This is the first gear after the traction motor of a pallet truck. It runs in an oil-filled case.

- The motor shaft is 16 mm in diameter, with a seat 20 mm long between a shoulder above and a circlip groove below. Its keyseat is for a 5 x 5 x 16 mm key.
- The mating wheel stands on a parallel axis 80 mm away: module 2, 61 teeth, 20 degree pressure angle, 18 mm wide. Its face starts 1 mm from either end of your seat.
- The motor gives 3.8 N m continuously and 12 N m at peak, in both directions, at up to about 2500 rpm.
- A 16 N m holding brake acts on the same shaft, so its torque also passes through this gear.

Yearly need: 150.

The centre distance settles the tooth count: 2 x 80 / 2 - 61 = 19 teeth, with a 38 mm pitch circle.

The brake, not the motor, sets the highest load: 16 N m / 19 mm = 842 N at the teeth. That is modest for module 2. But each tooth meets its mate up to 2500 times a minute, so flank wear decides the material. 16MnCr5, case hardened after hobbing, gives hard flanks on a tough core.

The gear fills the whole 20 mm seat, so shoulder and circlip hold it endways without spacers. It also overlaps the 18 mm wheel by 1 mm at each end, and a small error in height doesn't shorten the contact.

The 16 mm bore is ground after hardening, to keep the teeth true to the shaft. The broached keyway is 5 mm wide and 2.3 mm deep. It leaves about 6 mm of steel below the tooth roots, enough to do without a hub.

CAD program (build123d, mm):

```python
"""Motor pinion.

z is the height above the floor: the seat runs from the circlip groove at 265 up to the shoulder at 285.
"""

import math
from functools import cache
from build123d import *

SIDES = (-1, 1)  # the two flanks of a tooth
UP = (0, 0, 1)
ON_BASE = (Align.CENTER, Align.CENTER, Align.MIN)
KEY = {16: (5, 5, 3, 2.3), 19: (6, 6, 3.5, 2.8), 20: (6, 6, 3.5, 2.8), 35: (10, 8, 5, 3.3)}
SPUR_MODULE = 2
PINION_TEETH = 19
SPUR_Z = 266
SPUR_W = 18
MOTOR_SHAFT_D = 16
BACKLASH = 0.07  # of the module


def polar(radius, angle):
    return radius * math.cos(math.radians(angle)), radius * math.sin(math.radians(angle))


def outline(*corners):
    """A sketch through corners (u, v), or (u, v, radius) where one is rounded."""
    area = sum(a[0] * b[1] - a[1] * b[0] for a, b in zip(corners, corners[1:] + corners[:1]))
    with BuildSketch() as sketch:
        Polygon(*[c[:2] for c in (corners if area > 0 else corners[::-1])], align=None)
        for u, v, *radius in corners:
            if radius and radius[0]:
                fillet(sketch.vertices().sort_by_distance((u, v, 0))[0], radius[0])
    return sketch.sketch


def disc(diameter, z0, z1, at=(0, 0), mode=Mode.ADD):
    with Locations((*at, z0)):
        Cylinder(diameter / 2, z1 - z0, align=ON_BASE, mode=mode)


def block(x0, x1, y0, y1, z0, z1, radius=0, mode=Mode.ADD):
    """A block between those planes, with its upright edges rounded."""
    extrude(Plane.XY.offset(z0) * outline((x0, y0, radius), (x1, y0, radius), (x1, y1, radius), (x0, y1, radius)), z1 - z0, dir=UP, mode=mode)


def hub_keyway(diameter, z0, z1):
    width, _, _, depth = KEY[diameter]
    block(0, diameter / 2 + depth, -width / 2, width / 2, z0, z1, mode=Mode.SUBTRACT)


def gear_outline(module, teeth):
    """Involute teeth of 20 degrees, the first on +x."""
    pitch_r, pressure = module * teeth / 2, math.radians(20)
    base, root, tip = pitch_r * math.cos(pressure), pitch_r - 1.25 * module, pitch_r + module

    def half(r):
        roll = math.acos(min(base / r, 1))
        return math.degrees((math.pi - BACKLASH) / (2 * teeth) + math.tan(pressure) - pressure - math.tan(roll) + roll)

    start, edges = max(base, root), []
    radii = [start + (tip - start) * f for f in (0, 0.1, 0.3, 0.6, 1)]
    for k in range(teeth):
        middle, step = 360 * k / teeth, 360 / teeth
        for s in SIDES:
            edges.append(Edge.make_spline([Vector(polar(r, middle + s * half(r))) for r in radii]))
            if start > root:
                edges.append(Edge.make_line(polar(root, middle + s * half(start)), polar(start, middle + s * half(start))))
        edges.append(Edge.make_three_point_arc(*[polar(tip, middle + s * half(tip)) for s in (-1, 0, 1)]))
        edges.append(Edge.make_three_point_arc(*[polar(root, middle + a) for a in (half(start), step / 2, step - half(start))]))
    return Face(Wire(edges))


SPUR_TOP = SPUR_Z + SPUR_W
PINION_Z = SPUR_Z - 1
PINION_TOP = SPUR_TOP + 1


@cache
def make_motor_pinion():
    with BuildPart() as gear:
        extrude(Plane.XY.offset(PINION_Z) * gear_outline(SPUR_MODULE, PINION_TEETH), PINION_TOP - PINION_Z, dir=UP)
        disc(MOTOR_SHAFT_D, PINION_Z, PINION_TOP, mode=Mode.SUBTRACT)
        hub_keyway(MOTOR_SHAFT_D, PINION_Z, PINION_TOP)
    return gear.part


result = make_motor_pinion()
```
